When not in use, the spout of an oil hose hangs at the side of a push handle. Design what it hangs on.

The handle is an 18 mm steel tube, which at this place leans forward by 47 degrees. Your datum is the outermost point of its right side. The spout is a 19 mm tube bent over in a crook with a 32 mm centre-line radius. It should hang beside the handle with its centre about 16 mm out, lift off upward with one hand, and not jump off when the drainer rolls over a sill.

Spout and hose weigh little, but people tug at the hose: allow 50 N downward. The part is touched with oily gloves and shouldn't snag sleeves. One per drainer, 3,000 a year.

A single bent wire does this: a level run for the crook to sit on, then a raised end to keep it there. It is 6 mm S235, welded to the handle's side and chrome plated together with it.

The wire runs 16 mm straight out, turns up through 85 degrees on a 13 mm radius and ends in a 24 mm straight. Between the handle and the raised end there are 26 mm, which gives the 19 mm spout 7 mm of play. The end rises about 14 mm above the top of the spout's tube, so a bump doesn't throw it off. Stopping at 85 degrees leaves the end leaning slightly outward, which widens the mouth.

The raised end is rounded to a 2 mm radius all round before the hook is welded on and plated. Cut square, it would have a sharp edge that can catch a sleeve or cut a glove.

With 50 N at 16.5 mm from the weld, the wire sees 825 / 21.2 = 39 MPa.

The model, in OpenSCAD:

```openscad
/*
Spout hook. Wire welded to the handle's side; the spout's crook hangs on it, between the handle and the wire's raised end.

Drawn on its side: the origin is the datum on the handle, z points straight out from it and x points up.
*/

$fn = 96;

PRONG_D = 6;
PRONG_RUN = 16;
PRONG_BEND = 13;
PRONG_ANGLE = 85;
PRONG_TIP = 24;
PRONG_ROUND = 2;  // on the raised end's edge, for gloves and sleeves

eps = 0.01;  // overlap between the wire's sections

// Straight wire up z, with its top edge rounded.
module rounded_rod(d, length, round) {
    steps = $fn / 4;
    rotate_extrude()
        polygon(concat(
            [[0, -eps], [d / 2, -eps]],
            [for (i = [0 : steps])
                let (t = 90 * i / steps)
                [d / 2 - round + round * cos(t), length - round + round * sin(t)]],
            [[0, length]]
        ));
}

// Up z, then over toward +x.
module hook(d, leg, bend, angle, tip, round) {
    cylinder(d = d, h = leg + eps);

    translate([bend, 0, leg])
        rotate([90, 0, 180])
            rotate_extrude(angle = angle)
                translate([bend, 0])
                    circle(d = d);

    translate([bend * (1 - cos(angle)), 0, leg + bend * sin(angle)])
        rotate([0, angle, 0])
            rounded_rod(d, tip, round);
}

hook(PRONG_D, PRONG_RUN, PRONG_BEND, PRONG_ANGLE, PRONG_TIP, PRONG_ROUND);
```
